A robot's head turns on a motor unit that stands upright in the neck, and this carrier joins the unit's body to the head. From the unit's output face, which is bolted to the neck's fork: the body is a 54 mm barrel up to 93.5 mm, then a 15 mm journal that ends with its cable bush at 100 mm; the barrel has four radial M3 threads and a pair of opposed 4 mm dowel holes midway between them, all at 42 mm; the head's floor rests at 110 mm, in a 60.2 mm recess, with M5 holes 20 mm to each side of the axis and 8 mm before and behind it. The camera's cable and the unit's feed rise on the axis, and the feed turns back down into the unit 22 mm in front of it and 5 mm to the head's right; a cover tube, 72 mm across at its foot, starts at 15 mm; peak torque is 54 N m, and 30 are needed a year.

The torque goes through two dowels, so I check the wall there first. 54 N m across 54 mm is 1 kN on each, and a 3 mm wall under a 4 mm dowel sees 84 MPa, which 6061 bears easily. That makes the sleeve 60 mm outside, and it fits the head's recess.

It is turned, then drilled in a jig, and the dowel holes are reamed together with the unit. A shoulder inside stays 0.5 mm clear of the barrel's end, and the floor 1 mm clear of the journal's bush, so the dowels alone locate it.

The head's end is 9 mm thick, enough for four M5 threads cut right through. A 12 mm hole passes both cables on their way up, and a 6 mm one lies over the unit's feed. At the foot a 72 mm flange, 14 mm long, meets the cover tube flush and closes the neck down to 0.7 mm above the fork.

CAD program (FreeCAD, mm):

```python
"""Neck carrier. The unit's output face is z = 0, and the head faces -y."""

import math
import FreeCAD as App
import Part
from FreeCAD import Vector

CLEARANCE = {3: 3.2}
SLIP = 0.04
LEAD_IN = 0.5
Z = Vector(0, 0, 1)


def sin(degrees):
    return math.sin(math.radians(degrees))


def cos(degrees):
    return math.cos(math.radians(degrees))


def radial(r, z, turns=(0, 90, 180, 270)):
    """Spots around the axis: each an origin and the way it faces."""
    return [(Vector(r * cos(a), r * sin(a), z), Vector(cos(a), sin(a), 0)) for a in turns]


def posts(spots, d, z0, z1):
    return [Part.makeCylinder(d / 2, z1 - z0, origin + way * z0, way) for origin, way in spots]


def section(corners):
    """Half section of a turned piece through corners (diameter, z) or (diameter, z, chamfer)."""
    spots, points = [Vector(d / 2, 0, z) for d, z, *_ in corners], []
    for k, (_, _, *chamfered) in enumerate(corners):
        if chamfered:
            for side in (spots[k - 1], spots[(k + 1) % len(spots)]):
                points.append(spots[k] + (side - spots[k]).normalize() * chamfered[0])
        else:
            points.append(spots[k])
    return Part.Face(Part.makePolygon(points + points[:1]))


SPLINE_PILOT = 1
CAP_RELIEF = 0.5  # between a twist unit's cap and the shoulder of its carrier: the dowels alone locate it

# The size 17 unit
BARREL, UNIT_LENGTH = 54, 93.5
SPLINE_END, WEB = 38.5, 6
SIDE_SCREW = 3
DOWEL_D, DOWEL_TURN = 4, 45
SIDE_Z = SPLINE_END + (WEB + SPLINE_PILOT) / 2  # the radial holes in the web


def dowel_spots():
    """Two dowels clock a twist unit in its carrier and bear its torque."""
    return radial(BARREL / 2, SIDE_Z, (DOWEL_TURN, DOWEL_TURN + 180))


CARRIER_WALL, RING_D, RING_LENGTH = 3, 72, 14


def draw_carrier(length, floor, ring_d):
    """The sleeve that holds a twist unit, along the unit's z."""
    outside, bore, shoulder = BARREL + 2 * CARRIER_WALL, BARREL + SLIP, UNIT_LENGTH + CAP_RELIEF
    profile = section([
        (bore, 0.7, LEAD_IN),
        (ring_d, 0.7, LEAD_IN),
        (ring_d, 0.7 + RING_LENGTH, LEAD_IN),
        (outside, 0.7 + RING_LENGTH),
        (outside, length, LEAD_IN),
        (12, length, LEAD_IN),
        (12, length - floor),
        (BARREL - 4, length - floor),
        (BARREL - 4, shoulder),
        (bore, shoulder),
    ])
    sleeve = profile.revolve(Vector(0, 0, 0), Z, 360)
    return sleeve.cut(posts(radial(BARREL / 2, SIDE_Z), CLEARANCE[SIDE_SCREW], -1, CARRIER_WALL + 1))


NECK_CARRIER, HEAD_LEAD = (110, 9), (-4.5, -21.4, 6)  # length, floor; x, y and diameter of the unit's feed


def head_floor_spots():
    return [(Vector(x, y, NECK_CARRIER[0]), Z) for x in (-20, 20) for y in (-8, 8)]


length, floor = NECK_CARRIER
carrier = draw_carrier(length, floor, RING_D)
holes = posts(dowel_spots(), DOWEL_D, -1, 10)
holes += posts(head_floor_spots(), 5, -floor - 1, 1)
holes += posts([(Vector(HEAD_LEAD[0], HEAD_LEAD[1], length), Z)], HEAD_LEAD[2], -floor - 1, 1)

result = carrier.cut(holes)
Part.show(result)
```
